- Joins a front landing leg to a side beam of a 47.5 kg spraying drone.
- Beam: aluminium box tube, 30 mm wide, 40 mm high, 1.5 mm wall, climbing 18° toward the nose.
- Leg: 20 mm tube with 1.5 mm wall. Going down, it splays 9.5° outward and rakes 6° forward. At the beam's mid-height its axis passes 12 mm inboard of the beam's outer face.
- Load: a 3 g landing on two legs, 700 N up at the foot. The foot stands about 550 mm down the leg from the beam.
- The beam must not be crushed, and must stay in one length.
- Mud, water and crop chemicals.
- 20,000 a year; the same part must fit left and right.

A bracket on one face of the beam would twist its thin wall. This one is a clevis: two cheeks take the beam between them, 30.4 mm apart, and the leg's line runs only 3 mm from the beam's middle.

Two M4 bolts, 28 mm apart, cross the beam. The inner cheek's holes are 6.1 mm, so that spacer sleeves can pass through and keep the bolts from squeezing the tube. The outer cheek is a 7 mm pad. A web braces the inner cheek down to the leg's socket.

The socket grips 40 mm of leg, with adhesive and a cross bolt as back-up. The gap for the adhesive is 0.3 mm on the diameter at the socket's floor, and the bore's draft of 0.6° a side opens it to 1.1 mm at the mouth, so the adhesive must be one that fills 0.6 mm all round. At its mouth the foot stands 93 mm off, so 700 N gives 65 N·m. The 27 mm ring there sees about 54 MPa, which A380 bears.

It is die-cast on its side, with a slide for the bore, then drilled and painted. It is symmetrical fore and aft, so turned round it fits the other side.

The model, in CadQuery:

```python
"""Front leg socket. Its frame: the origin is on the beam's outer face at mid-height, x points outward, and z leans back 6° with the leg, so the beam climbs 12° through the clevis."""

from math import cos, radians, sin, sqrt, tan
import cadquery as cq

FRAME_Z = 527
BEAM_X = 150
BEAM_W = 30
BEAM_SLOPE = 18
BEAM_FACE = BEAM_X + BEAM_W / 2
BRACKET_SLEEVE_D = 6
TUBE_GLUE_GAP = 0.3
LEG_D, LEG_WALL, LEG_SPLAY, LEG_RAKE = 20, 1.5, 9.5, 6
SKID_X = 244
SKID_Z = 17
FOOT_Y = 153
TEE_FLATS = 28
SOCKET_FLOOR, SOCKET_MOUTH, SOCKET_BOLT, SOCKET_PAD, SOCKET_W, SOCKET_BOLTS = 36, 76, 58, 7, 20, (-14, 14)
CHEEK_T, CHEEK_BACK, CLEVIS_TOP, CLEVIS_FLOOR = 4, BEAM_W + 4.4, 22, -27.5
X, Y = cq.Vector(1, 0, 0), cq.Vector(0, 1, 0)


def peg(at, way, length, diameter, draft=0):
    """A round boss or pin that narrows by its draft along the way."""
    if draft:
        return cq.Solid.makeCone(diameter / 2, diameter / 2 - length * tan(radians(draft)), length, at, way)
    return cq.Solid.makeCylinder(diameter / 2, length, at, way)


def leaning(angle):
    """Upward, and toward -x by the angle."""
    return cq.Vector(-sin(radians(angle)), 0, cos(radians(angle)))


def leg_way():
    splay, rake = sin(radians(LEG_SPLAY)), sin(radians(LEG_RAKE))
    return cq.Vector(-splay, -rake, sqrt(1 - splay ** 2 - rake ** 2))


def leg_point(run):
    return cq.Vector(SKID_X, FOOT_Y, SKID_Z) + leg_way() * run


def leg_run():
    """Along a leg from the skid to the middle of the beam."""
    up = cq.Vector(0, -sin(radians(BEAM_SLOPE)), cos(radians(BEAM_SLOPE)))
    return (cq.Vector(0, 0, FRAME_Z) - leg_point(0)).dot(up) / leg_way().dot(up)


def socket_axis(down):
    """A point on the leg's axis, in its socket's frame."""
    return cq.Vector(leg_point(leg_run()).x - BEAM_FACE, 0, 0) - leaning(LEG_SPLAY) * down


def socket_casting():
    """A clevis that takes the beam between its cheeks, braced down to the socket that the leg is bonded in."""
    up = leaning(LEG_SPLAY)
    down, top, low = up * -1, socket_axis(SOCKET_FLOOR), socket_axis(SOCKET_MOUTH - 5)
    knee, heel = max(top.x + 14, SOCKET_PAD + 3), cq.Vector(-CHEEK_BACK, 0, CLEVIS_FLOOR) + down * 11
    cheeks = [(0, CLEVIS_TOP), (0, CLEVIS_FLOOR), (CHEEK_T - CHEEK_BACK, CLEVIS_FLOOR), (CHEEK_T - CHEEK_BACK, CLEVIS_TOP), (-CHEEK_BACK, CLEVIS_TOP)]
    brace = [(-CHEEK_BACK, CLEVIS_FLOOR), (heel.x, heel.z), (low.x - 7, low.z), (low.x + 7, low.z + 3), (knee, top.z - 2), (SOCKET_PAD, -21), (SOCKET_PAD, CLEVIS_TOP)]
    web = [*brace[:3], (top.x - 11, CLEVIS_FLOOR)]

    profile = cq.Sketch().polygon([*cheeks, *brace, cheeks[0]]).vertices().fillet(1.5)
    pocket = (
        cq.Workplane("XZ", origin=(0, SOCKET_W / 2, 0))
        .polyline(web).close()
        .offset2D(-5).offset2D(1.5)
        .extrude(SOCKET_W / 2 - 1.75, taper=2)
    )
    socket = (
        cq.Workplane("XZ")
        .placeSketch(profile)
        .extrude(SOCKET_W / 2, taper=0.6)
        .mirror("XZ", union=True)
        .cut(pocket)
        .cut(pocket.mirror("XZ"))
        .union(peg(top, down, SOCKET_MOUTH - SOCKET_FLOOR, LEG_D + 7))
        .union(peg(top, up, 5, LEG_D + 7, 42))
    )
    for out in (Y, Y * -1):
        socket = socket.union(peg(socket_axis(SOCKET_BOLT) + out * (TEE_FLATS / 2), out * -1, 9, 9.5, -3))
    return (
        socket
        .cut(peg(top, down, 50, LEG_D + TUBE_GLUE_GAP, -0.6))
        .cut(peg(top, up, 3, LEG_D - 2 * LEG_WALL, 40))
    )


result = socket_casting().cut(peg(socket_axis(SOCKET_BOLT) - Y * (TEE_FLATS / 2), Y, TEE_FLATS + 1, 4.2))
for z in SOCKET_BOLTS:
    result = (
        result
        .cut(peg(cq.Vector(SOCKET_PAD, 0, z), X * -1, SOCKET_PAD + 1, 4.2))
        .cut(peg(cq.Vector(-CHEEK_BACK, 0, z), X, CHEEK_T + 1, BRACKET_SLEEVE_D + 0.1))
    )
```
